Dust must not enter the cable box of a robot's base between its machined rear face and the steel connector plate screwed to it. The seal for this joint sits behind a plate of 158 × 136 mm with 6 mm corners. From the plate's centre, the window in the box runs 63 mm to each side, 54 mm up and 50 mm down, with 8 mm corners. Six M5 screws pass through at x = ±71 and y = 0 and ±58. The joint is opened only for service, sees some grease, and is made 1,000 times a year.

Both faces are flat and stiff, and the screws pass through the sealing land, so a flat full-face gasket does the job. A cord in a groove would need milling and a path round six screws.

I take 1 mm NBR, which stands grease. The screws squeeze it by 0.2 mm, a fifth of its thickness, enough to take up paint and small waves in the plate.

The outline follows the plate and the opening follows the window. This leaves a land of 16 mm at the sides, 14 mm at the top and 18 mm at the bottom. The 5.5 mm screw holes lie in the middle of the side lands, with 5.25 mm of rubber on both sides, so the seal is not broken there. The screws also locate the gasket. A steel-rule die cuts outline, window and holes from strip in one stroke.

The model, in CadQuery:

```python
"""Plate gasket."""

import cadquery as cq

CLEAR = {3: 3.4, 4: 4.5, 5: 5.5, 6: 6.6, 8: 9, 10: 11, 12: 12.5, 16: 18}
BOX_WINDOW, WINDOW_R = (-63, 63, 26, 130), 8
GASKET_T = 1
PLATE_W, PLATE_H, PLATE_R, PLATE_Z = 158, 136, 6, 76


def grid(across, along):
    return [(u * across / 2, v * along / 2) for u, v in ((1, 1), (-1, 1), (-1, -1), (1, -1))]


PLATE_SCREWS = grid(PLATE_W - 16, PLATE_H - 20) + [(u * (PLATE_W / 2 - 8), 0) for u in (1, -1)]

left, right, low, high = BOX_WINDOW
window = (
    cq.Workplane("XY", origin=(0, (low + high) / 2 - PLATE_Z, 0))
    .rect(right - left, high - low)
    .extrude(GASKET_T)
    .edges("|Z")
    .fillet(WINDOW_R)
)
gasket = (
    cq.Workplane("XY")
    .rect(PLATE_W, PLATE_H)
    .extrude(GASKET_T)
    .edges("|Z")
    .fillet(PLATE_R)
    .faces(">Z")
    .workplane(origin=(0, 0, 0))
    .pushPoints(PLATE_SCREWS)
    .hole(CLEAR[5])
    .cut(window)
)

result = gasket
```
